The spool of a baitcasting reel needs a cheek at each end to hold the wound braid. Take the arbor's end face as zero and measure outward along the axis.

- Arbor: 16 mm across, with a 13 mm spigot on the end face whose lip is rolled over the cheek.
- Frame plate: inner face at 4.45 mm, with a round pit 36.4 mm across and a floor at 5.2 mm. The cheek's edge must run inside this pit so that 0.9 mm braid can't get behind it, and must still do so, without touching, when the spool shifts 0.25 mm either way.
- On one side a click mechanism sits between cheek and plate. It reaches 15 mm from the axis at 2.7 mm, and 16.4 mm from the axis beyond 3.6 mm.
- Wet line wound under up to 70 N; low mass, since it spins up in each cast.
- 100,000 a year, the same piece at both ends.

The cheek has to be flat at the arbor and yet reach the plate at its edge, with a hollow behind it for the click. A shallow drawn cup does all three in one sheet.

It is 35.8 mm across and 4.85 mm high. The rim enters the pit by 0.4 mm, with 0.3 mm round it and 0.35 mm to the floor. After a shift of 0.25 mm there is still 0.15 mm of overlap at one end and 0.1 mm of clearance at the other.

C260 brass draws well, and 0.8 mm keeps the spinning mass down. It also leaves 17.1 mm of radius inside the rim, 0.7 mm more than the click needs. The 4 mm outer corner is generous for the draw, and gives the braid a smooth edge to run against. A 13 mm hole is pierced for the spigot, and the piece is chromed against wet line.

The model, in CadQuery:

```python
"""Flange."""

import cadquery as cq

GAP = 41.5
RIM_IN = 0.4
FLANGE_D, FLANGE_T, FLANGE_R, SPOOL_W = 35.8, 0.8, 4, 32.6
FLANGE_H = (GAP - SPOOL_W) / 2 + RIM_IN
ARBOR_SPIGOT = 13


def cup(r, height, corner):
    """The solid outside or inside of a drawn cup with its mouth at z = 0."""
    return cq.Workplane("XY").circle(r).extrude(height).faces(">Z").edges().fillet(corner)


flange = (
    cup(FLANGE_D / 2, FLANGE_H, FLANGE_R)
    .cut(cup(FLANGE_D / 2 - FLANGE_T, FLANGE_H - FLANGE_T, FLANGE_R - FLANGE_T))
    .faces(">Z")
    .workplane(origin=(0, 0, 0))
    .hole(ARBOR_SPIGOT)
)

result = flange
```
